The elastic gear of a greased strain wave reducer, 3,000 a year, is held at one end and pressed oval by 0.22 mm a side at the other, twice per input turn, for 7,000 hours at 2,000 rpm, with 13 N m at each start and 25 N m momentarily. From its toothed edge, a bearing 27.39 mm across and 3.5 wide fills its mouth, inside a ring 11.9 mm deep with 102 teeth over its first 3.6 (tips at radius 14.42, roots 14.76, gaps 0.426 wide at 14.57) that needs a partner with two teeth fewer. At 13.2 mm it is clamped on a 43 mm ring with a 36 H5 register, 1 mm deep, holding a 0.5 mm O-ring; on a 39 mm circle come M2 screws every 45 degrees, optional countersunk M1.6 screws at 22.5, 112.5, 202.5 and 292.5, and a 2 mm pin, 1 mm proud, at 337.5.

At 1.7 billion reversals, fatigue sets the thinnest walls. The form is a hat: a toothed tube, a diaphragm running outward, and a 1.8 mm brim for the screws.

It is turned from 42CrMo4 bar that is already hardened, because walls this thin would warp in a furnace. The 100 teeth are hobbed while the core is thick; tube and diaphragm are thinned last and polished.

Under the teeth the bore closes from 27.7 to 27.4 mm. That seats the bearing and leaves a 0.4 mm rim to carry the teeth between balls. A 0.15 mm mouth helps the bearing in.

The tube is 0.15 mm thick, with a 0.1 neck before a rounded bend. The diaphragm's waist is 0.08 mm, so it yields to the wave. Its shear at 25 N m is 25,000 / (2π × 15.5² × 0.08) = 207 MPa. It thickens toward bend and brim.

A 35.99 mm spigot, 0.6 long, centres the part and leaves 0.4 mm for the O-ring.

The model, in FreeCAD:

```python
"""Flexspline. The hat, round as it is made; z = 0 at the toothed edge. The wave generator springs it into mesh."""

import math
import FreeCAD as App
import Part
from FreeCAD import Vector

BODY_D = 43.0
THICKNESS = 15.3
BRIM_T = 1.8
EDGE = 0.2
LEAD_IN = 0.3
HOLE_CHAMFER = 0.1
BOLT_CIRCLE = 39.0
BOLT_D = 2.2
BOLT_ANGLES = (0, 90, 135, 180, 270, 315)
SCREW_ANGLES = (45, 225)
SUNK_ANGLES = (22.5, 112.5, 202.5, 292.5)
SUNK_D, SUNK_HEAD_D, SUNK_RIM = 1.8, 3.3, 0.3  # for countersunk screws M1.6, ISO 7046
PLUG_ANGLE = 337.5
PIN_SEAT_D, PIN_SEAT_DEPTH = 2.1, 1.2
REGISTER_D, SPIGOT_PLAY = 36.0, 0.01
SPIGOT_L, SPIGOT_NOSE = 0.6, 0.1  # its lead-in narrows by this much a side
FLEX_TEETH = 100
MODULE = 0.3
PRESSURE_ANGLE = 25
PROFILE_SHIFT = -1.75  # brings the teeth down onto a rim of 1.4% of their diameter
TOOTH_THINNING = 0.123
FLEX_ROOT_R = MODULE * (FLEX_TEETH / 2 + PROFILE_SHIFT - 1.25)
FLEX_TIP_R = 14.45
FLEX_BORE = 27.7
FLEX_SEAT = 27.4  # the bore closes to this under the teeth: the wave bearing's seat, and a rim that carries the teeth from ball to ball
FLEX_Z = 0.3  # the toothed edge and the bearing lie this far inside the face of the 102-tooth ring, so a flat part bolted to that face clears both; THICKNESS is measured from that face
FLEX_L = THICKNESS - FLEX_Z
FLEX_MOUTH, FLEX_MOUTH_L = 0.15, 0.5  # with the bearing's round corner it takes in 0.4 a side, for a step of 0.22
TUBE_T, NECK_T, DIAPHRAGM_T = 0.15, 0.1, 0.08
NECK_L, NECK_TAPER = 2.5, 2.0  # ahead of the bend the tube thins to its neck
WAIST_BORE, WAIST_D, WAIST_BLEND = 30.8, 32.8, 4.0
BEND_SWELL, BRIM_SWELL = 0.1, 0.06  # what the diaphragm gains from its waist to the neck, and to the recess's wall
BEND_R = 0.8
BEND_FILLET = 0.75  # behind the bend
RECESS_D, RECESS_FILLET = 35.2, 0.3
RECESS_DEPTH = BRIM_T + SPIGOT_L - DIAPHRAGM_T
FLEX_FACE_W, TOOTH_RUNOUT = 3.8, 1.0


def polar(radius, angle, z=0.0):
    return Vector(radius * math.cos(math.radians(angle)), radius * math.sin(math.radians(angle)), z)


def on_bolt_circle(angles, z=0.0):
    return [polar(BOLT_CIRCLE / 2, angle, z) for angle in angles]


def turned(corners):
    """A solid turned about the z axis; corners: (radius, z), or (radius, z, fillet) for a rounded one."""
    points = [Vector(corner[0], 0, corner[1]) for corner in corners]
    bends = []
    for i, point in enumerate(points):
        if len(corners[i]) == 2:
            bends.append([point])
            continue
        fillet = corners[i][2]
        before = (points[i - 1] - point).normalize()
        after = (points[(i + 1) % len(points)] - point).normalize()
        half = before.getAngle(after) / 2
        setback = fillet / math.tan(half)
        middle = point + (before + after).normalize() * (fillet / math.sin(half) - fillet)
        bends.append([point + before * setback, middle, point + after * setback])
    edges = []
    for i, bend in enumerate(bends):
        edges.append(Part.LineSegment(bends[i - 1][-1], bend[0]).toShape())
        if len(bend) == 3:
            edges.append(Part.Arc(*bend).toShape())
    section = Part.Face(Part.Wire(edges))
    return section.revolve(Vector(0, 0, 0), Vector(0, 0, 1), 360)


def countersink(radius, head_radius, depth):
    """Cutter for a 90 degree countersunk hole, down from z = 0 and clear above it."""
    return turned([(0, -depth), (radius, -depth), (radius, radius - head_radius),
                   (head_radius, 0), (head_radius, depth), (0, depth)])


def flex_flank():
    """Radius and half angle of a flexspline gap on the involute, from its root to just past the tips."""
    def involute(angle):
        return math.tan(angle) - angle

    pressure, pitch_d = math.radians(PRESSURE_ANGLE), MODULE * FLEX_TEETH
    half = (MODULE * (math.pi / 2 - 2 * PROFILE_SHIFT * math.tan(pressure)) + TOOTH_THINNING) / pitch_d - involute(pressure)
    return [(radius, math.degrees(half + involute(math.acos(pitch_d / 2 * math.cos(pressure) / radius))))
            for radius in (FLEX_ROOT_R, (FLEX_ROOT_R + FLEX_TIP_R) / 2, FLEX_TIP_R + MODULE / 4)]


def tooth_gaps(flank, count):
    """A ring of gaps with arcs for flanks, the first on the x axis; flank: three (radius, half angle), from the inside out."""
    lower, upper = ([polar(radius, side * half) for radius, half in flank] for side in (-1, 1))
    arcs = [
        Part.Arc(lower[0], lower[1], lower[2]),
        Part.Arc(lower[2], Vector(flank[2][0], 0, 0), upper[2]),
        Part.Arc(upper[2], upper[1], upper[0]),
        Part.Arc(upper[0], Vector(flank[0][0], 0, 0), lower[0]),
    ]
    gap = Part.Face(Part.Wire([arc.toShape() for arc in arcs]))
    return [gap.rotated(Vector(0, 0, 0), Vector(0, 0, 1), k * 360 / count) for k in range(count)]


seat, bore, recess, spigot, rim = FLEX_SEAT / 2, FLEX_BORE / 2, RECESS_D / 2, (REGISTER_D - SPIGOT_PLAY) / 2, BODY_D / 2
tube, neck, waist_in, waist_out = bore + TUBE_T, bore + NECK_T, WAIST_BORE / 2, WAIST_D / 2
back, floor = FLEX_L - BRIM_T, FLEX_L - RECESS_DEPTH
under = back - SPIGOT_L
flexspline = turned([
    (seat, FLEX_MOUTH_L), (seat + FLEX_MOUTH, 0), (FLEX_TIP_R - EDGE, 0), (FLEX_TIP_R, EDGE), (FLEX_TIP_R, FLEX_FACE_W),
    (tube, FLEX_FACE_W + TOOTH_RUNOUT), (tube, under - NECK_L - NECK_TAPER), (neck, under - NECK_L),
    (neck, under - BEND_SWELL, BEND_FILLET), (waist_in, under, WAIST_BLEND),
    (spigot - SPIGOT_NOSE, under), (spigot, under + LEAD_IN), (spigot, back),
    (rim - EDGE / 2, back), (rim, back + EDGE / 2), (rim, FLEX_L - EDGE), (rim - EDGE, FLEX_L),
    (recess + EDGE, FLEX_L), (recess, FLEX_L - EDGE), (recess, floor + BRIM_SWELL, RECESS_FILLET),
    (waist_out, floor, WAIST_BLEND), (bore, floor, BEND_R),
    (bore, FLEX_FACE_W + TOOTH_RUNOUT), (seat, FLEX_FACE_W),
])
flexspline = flexspline.cut([gap.extrude(Vector(0, 0, FLEX_FACE_W + TOOTH_RUNOUT))
                             for gap in tooth_gaps(flex_flank(), FLEX_TEETH)])

# Holes of the brim
bolt_hole = countersink(BOLT_D / 2, BOLT_D / 2 + HOLE_CHAMFER, BRIM_T)
sunk_hole = countersink(SUNK_D / 2, SUNK_HEAD_D / 2, BRIM_T)
holes = [bolt_hole.translated(place) for place in on_bolt_circle(BOLT_ANGLES + SCREW_ANGLES, FLEX_L)]
holes += [sunk_hole.translated(place) for place in on_bolt_circle(SUNK_ANGLES, FLEX_L - SUNK_RIM)]
holes += [Part.makeCylinder(PIN_SEAT_D / 2, PIN_SEAT_DEPTH, place) for place in on_bolt_circle([PLUG_ANGLE], back)]
flexspline = flexspline.cut(holes)

result = flexspline
Part.show(result)
```
